Furnace door hinges are screwed to 2 mm sheet walls, which are too thin to thread, and something behind the sheet must hold the screws. Each hinge leaf is 4 mm thick and has two countersunk M5 x 12 screws, 36 mm apart on a vertical line. The sheet has 6.5 mm holes for them. The door weighs 30 kg; one hinge sees about 160 N of pull and 150 N downward. Behind the wall, a folded flange with its bend ends 17 mm to one side of the screw line. The back can't be reached once the furnace is lined. Two hinges with two leaves each make 240 pieces a year.

A threaded plate welded behind the sheet does the job of two nuts that nobody could hold later. It is 5 mm S235, laser cut, tapped M5 and coated together with the wall.

The screw length fixes the useful thickness: 12 mm less 4 mm of leaf and 2 mm of wall leaves 6 mm, so the thread is engaged over the full 5 mm, six turns. The hinge's pull of 160 N is small for two such threads.

The plate is 24 x 50 mm. That spreads the pull over the thin sheet, leaves 7 mm beyond each screw's centre at the ends, and clears the flange's bend by 5 mm. The corners have a 2 mm radius.

The model, in CadQuery:

```python
"""Hinge backing, lying flat: height on the wall runs along Y, and the sheet is at Z = 0."""

import cadquery as cq

BACKING_T = 5
HINGE_SCREWS = [(22, -18), (22, 18)]  # distance from the hinge's pin, height; the plate is centred on the screw line, so only the height is used

result = (
    cq.Workplane("XY")
    .rect(24, 50)
    .extrude(BACKING_T)
    .edges("|Z")
    .fillet(2)
    .faces(">Z")
    .workplane(origin=(0, 0, BACKING_T))
    .pushPoints([(0, z) for _, z in HINGE_SCREWS])
    .hole(5)
)
```
